Between a hydraulic motor and a belt pulley, this shaft passes on 75 N m at 2,000 rpm and turns at up to 2,300 rpm under less load, with peaks of 106 N m when the mower's hammers hit wood. From the head's middle, it enters a coupling of 30 mm bore that ends at 166 mm and is 38 mm deep, runs in two 35 mm bearings at 176 to 190 and 616 to 630 mm, and carries a pulley of 30 mm bore at 640 to 676 mm; both hubs have 8 mm keys, 28 mm long, and 10 mm spacer sleeves fill the gaps to the bearings. The belt pulls up to 3 kN at 665 mm, an M12 bolt with a washer holds the pulley, and 100 are needed a year.

The bores fix the ends, so the question is whether 30 mm is enough. At 106 N m the torsion is 20 MPa. The belt acts 26 mm beyond the step to the pulley's seat, and 78 N m bends it with about 29 MPa. Both turn or pulse with every shock beside a keyway, so the shaft is 42CrMo4 for its fatigue strength.

Diameters fall from a 40 mm middle to 35 mm journals and 30 mm seats. Each bearing is therefore pressed on from its own end, up to a 2.5 mm shoulder. The middle stays one plain diameter from 190 to 616 mm.

The pulley's seat ends at 675 mm, 1 mm inside the hub, so the washer clamps pulley, sleeve and inner ring together. Journals and seats are ground after turning, and the two keyways are milled 4 mm deep.

The model, in build123d:

```python
"""Jackshaft."""

import math
from build123d import *

LEAD_IN = 0.8
JOURNAL_FIT = 0.015
HUB_PLAY = 0.04
JACK_BEARING = (35, 62, 14)
JACK_SPAN = (190, 616)
PULLEY_X = 640
PULLEY_HUB = 36
JACK_PULLEY = (185, 30, 8, 3.3)
KEY_L = 28  # DIN 6885 A
UP = (0, 0, 1)
LEFT = (1, 0, 0)
STAND = (Align.CENTER, Align.CENTER, Align.MIN)
HANG = (Align.CENTER, Align.CENTER, Align.MAX)


def upward_face(edges):
    face = Face(Wire(edges))
    return face if face.normal_at().Z > 0 else Face(Wire([edge.reversed() for edge in edges[::-1]]))


def outline(*corners, r=0):
    """A polygon of (u, v) or (u, v, radius) corners; r rounds those that name no radius."""
    spots = [Vector(c[0], c[1]) for c in corners]
    edges, runs = [], []
    for k, here in enumerate(spots):
        radius = corners[k][2] if len(corners[k]) > 2 else r
        back, on = (spots[k - 1] - here).normalized(), (spots[(k + 1) % len(spots)] - here).normalized()
        half = math.radians(back.get_angle(on)) / 2
        reach = radius / math.tan(half)
        runs.append((here + back * reach, here + (back + on).normalized() * (radius / math.sin(half) - radius),
                     here + on * reach) if radius else (here,))
    for run, following in zip(runs, runs[1:] + runs[:1]):
        if len(run) == 3:
            edges.append(Edge.make_three_point_arc(*run))
        if (following[0] - run[-1]).length > 1e-6:
            edges.append(Edge.make_line(run[-1], following[0]))
    return upward_face(edges)


def drill(plane, points, d, depth):
    """Holes into the face that plane lies on."""
    with Locations(*[plane * Pos(*p) for p in points]):
        Cylinder(d / 2, depth, align=HANG, mode=Mode.SUBTRACT)


def tap(plane, points, d, depth, drilled=None):
    """Blind tapped holes: the thread to depth, then the tap drill and its point."""
    core, drilled = TAP_DRILL[d] / 2, drilled or depth + d / 2
    drill(plane, points, d, depth)
    drill(plane, points, 2 * core, drilled)
    with Locations(*[plane * Pos(*p, -drilled) * Rot(180, 0, 0) for p in points]):
        Cone(core, 0, 0.6 * core, align=STAND, mode=Mode.SUBTRACT)


TAP_DRILL = {3: 2.5, 4: 3.3, 5: 4.2, 6: 5, 8: 6.8, 10: 8.5, 12: 10.2, 16: 14}


def turned(*corners):
    """Half a section about z, of (diameter, z) or (diameter, z, chamfer) corners."""
    spots, points = [Vector(c[0] / 2, c[1]) for c in corners], []
    for k, here in enumerate(spots):
        cut = corners[k][2] if len(corners[k]) > 2 else 0
        neighbours = (spots[k - 1], spots[(k + 1) % len(spots)]) if cut else ()
        points += [here + (n - here).normalized() * cut for n in neighbours] or [here]
    return Plane.XZ * outline(*[(p.X, p.Y) for p in points])


def keyway(d, width, depth, middle):
    """DIN 6885 A, on the +x side of a shaft along z."""
    with BuildSketch(Plane((d / 2 - depth, 0, middle), x_dir=UP, z_dir=LEFT)) as seat:
        SlotOverall(KEY_L, width)
    extrude(seat.sketch, depth + 1, dir=LEFT, mode=Mode.SUBTRACT)


KEY_X, PULLEY_END = PULLEY_X + PULLEY_HUB / 2, PULLEY_X + PULLEY_HUB - 1
KEY_DEPTH = {8: 4, 12: 5}
JACK_JOURNAL = JACK_BEARING[0] + JOURNAL_FIT
COUPLING_X = (82, 166)
COUPLING_KEY_X = COUPLING_X[1] - 17

d, seat, (inner, outer), start = JACK_JOURNAL, JACK_PULLEY[1] - HUB_PLAY, JACK_SPAN, COUPLING_X[1] - 35
with BuildPart() as part:
    revolve(turned((0, start), (seat, start, LEAD_IN), (seat, COUPLING_X[1] + 1), (d, COUPLING_X[1] + 1, LEAD_IN), (d, inner),
                   (40, inner), (40, outer), (d, outer),
                   (d, PULLEY_X - 1, LEAD_IN), (seat, PULLEY_X - 1), (seat, PULLEY_END, LEAD_IN), (0, PULLEY_END)), Axis.Z)
    for middle in (COUPLING_KEY_X, KEY_X):
        keyway(JACK_PULLEY[1], JACK_PULLEY[2], KEY_DEPTH[8], middle)
    tap(Plane.XY.offset(PULLEY_END), [(0, 0)], 12, 26)

result = part.part
```
